The ring-shaped body of a vacuum valve has a stem bore that opens at its lower flat. This part closes that bore vacuum-tight and carries the end of the stem. Measure from the flat and the stem's axis. The flat is 63 x 35 mm, and pipe flanges lie against both long sides, so nothing may stand beyond the 35. The bore is Ø22 and 16.5 deep, with a mouth widened to Ø23.4. Four M5 threads, 11 deep, lie at ±18 along the flat and ±10 across it. The stem's Ø16 end stops 8.1 mm inside the flat and makes quarter turns on a loose PTFE washer, 8.4 x 16 x 1.6, which must stay centred. Thrust is about 60 N. Inside there is clean high vacuum or up to 2 bar absolute, with gas from −30 to +150 °C. 3,000 are needed a year.

Vacuum, heat and cleanliness call for 304 stainless, milled from flat bar and then turned on one side. The plate is 50 x 34 x 7, so it stays 0.5 mm inside each pipe flange.

A Ø21.8 spigot enters the bore by 6.5 mm. With the 1.6 washer on it, that meets the stem's end at 8.1. A Ø8.2 pip centres the washer; it is only 1.1 high, so the stem never touches it. The washer's 146 mm² carries 60 N at 0.4 MPa.

The seal is a radial O-ring, 18 x 2.5, in a groove with a Ø18 floor. The gap to the bore is 2 mm, a squeeze of 20% that does not depend on how hard the screws are tightened. Spigot and groove are turned together, so they run true. The four screw holes are countersunk, which leaves the underside flush.

CAD program (FreeCAD, mm):

```python
"""Bottom cover. Z = 0 is the plate's underside; the body's flat lies at Z = CAP_T, and the spigot points up into the bore."""

import FreeCAD as App
import Part
from FreeCAD import Vector


SINK = {4.5: 8.96, 5.5: 11.2}  # ISO 10642 heads, by clearance hole


def grid(us, vs):
    return [(u, v) for u in us for v in vs]


BODY_T = 35
GLAND_BORE_D = 22  # the body's bore, in which the cover's O-ring seals
GROOVE_W = 3.2
GROOVE_DEPTH = 2
CAP_L, CAP_W, CAP_T, CAP_R = 50, BODY_T - 1, 7, 3
CAP_HOLES = grid((-18, 18), (-10, 10))
CAP_HOLE_D = 5.5
CAP_SPIGOT = 6.5
THRUST_BORE = 8.4
CAP_SEAL_D = GLAND_BORE_D - 2 * GROOVE_DEPTH
CAP_SEAL_AT = CAP_T + 1.6


def turned(profile):
    points = [Vector(r, 0, z) for r, z in profile]
    face = Part.Face(Part.makePolygon(points + points[:1]))
    return face.revolve(Vector(0, 0, 0), Vector(0, 0, 1), 360)


def countersink(x, y, d):
    """A through hole from below, with a 90 degree countersink."""
    r, sink_r = d / 2, SINK[d] / 2
    hole = Part.makeCylinder(r, CAP_T + 2, Vector(x, y, -1))
    sink = Part.makeCone(sink_r, r, sink_r - r, Vector(x, y, 0))
    return hole.fuse(sink)


# Plate
plate = Part.makeBox(CAP_L, CAP_W, CAP_T, Vector(-CAP_L / 2, -CAP_W / 2, 0))
corners = [e for e in plate.Edges if abs(e.BoundBox.ZLength - CAP_T) < 0.01]
plate = plate.makeFillet(CAP_R, corners)

# Spigot with its seal groove and the pip that centres the washer; spigot and pip each have a 0.5 chamfer at the end
spigot_r = (GLAND_BORE_D - 0.2) / 2
spigot_end = CAP_T + CAP_SPIGOT
pin_r = (THRUST_BORE - 0.2) / 2
pin_end = spigot_end + 1.1
spigot = turned([
    (0, CAP_T),
    (spigot_r, CAP_T),
    (spigot_r, CAP_SEAL_AT),
    (CAP_SEAL_D / 2, CAP_SEAL_AT),
    (CAP_SEAL_D / 2, CAP_SEAL_AT + GROOVE_W),
    (spigot_r, CAP_SEAL_AT + GROOVE_W),
    (spigot_r, spigot_end - 0.5),
    (spigot_r - 0.5, spigot_end),
    (pin_r, spigot_end),
    (pin_r, pin_end - 0.5),
    (pin_r - 0.5, pin_end),
    (0, pin_end),
])

cover = plate.fuse(spigot).removeSplitter()
for x, y in CAP_HOLES:
    cover = cover.cut(countersink(x, y, CAP_HOLE_D))

result = cover
Part.show(result)
```
